In a small talking head, a servo's disc horn turns the neck's 2 mm ABS platform, which lies just above it on its own bearing ring. Two of these parts carry the turning from horn to platform, 9 mm to either side of the neck axis. Measured up from the horn's top face, the platform's underside sits at 0.6 mm but may end up anywhere from 0 to 1.2 mm, and the part must never press it down or hold it up. The platform has a 4.0 mm hole there, the 2 mm thick horn a 2.2 mm one, and two upright plates stand 5 mm to each side of the part's axis. Each part passes 19 N sideways when the servo stalls, and holds 5 N of upward pull when someone lifts the product by its head. It runs dry, indoors; 40 are needed a year.

The part has to be tight on the horn and loose in the platform, so it is a flanged sleeve clamped down by an M2 screw and nut. The sleeve is 3.2 mm long: 2 mm of platform plus the 1.2 mm over which its height may vary. The clamping force therefore goes through the brass and never pinches the platform.

At 3.9 mm across, it slides in the 4.0 mm hole. A stalled servo presses it on the plastic with 19 / (3.9 × 2) = 2.4 MPa, which ABS bears easily. The 6 mm flange, 1 mm thick, overlaps the hole's edge by 1 mm all round and takes the pull when the head is lifted. It leaves 2 mm to the plates on each side.

The bore is 2.2 mm, like the horn's hole. A 0.3 mm chamfer leads the free end into the platform. Brass C360 turns cleanly from bar and runs dry against ABS, and turning needs no tooling for 40 pieces.

The part in OpenSCAD (millimetres):

```openscad
/* Drive bush. It is screwed tight on the horn and turns the platform, which slides on it. Its flange keeps the neck on when the head is lifted.
Drawn upside down: z = 0 is the flange's outer face, which is on top in use, and the end at z = 4.2 stands on the horn. */

$fn = 96;

SHEET = 2;
M2_HOLE = 2.2;
NECK_FLOAT = 0.6;  // the platform lies on the thrust ring, and the horn that turns it may stand so much higher or lower
DRIVE_BUSH = 3.9;
DRIVE_BUSH_L = SHEET + 2 * NECK_FLOAT;
DRIVE_FLANGE = [6, 1];
CHAMFER = 0.3;

top = DRIVE_FLANGE[1] + DRIVE_BUSH_L;

rotate_extrude()
    polygon([
        [M2_HOLE / 2, 0],
        [DRIVE_FLANGE[0] / 2, 0],
        [DRIVE_FLANGE[0] / 2, DRIVE_FLANGE[1]],
        [DRIVE_BUSH / 2, DRIVE_FLANGE[1]],
        [DRIVE_BUSH / 2, top - CHAMFER],
        [DRIVE_BUSH / 2 - CHAMFER, top],
        [M2_HOLE / 2, top],
    ]);
```
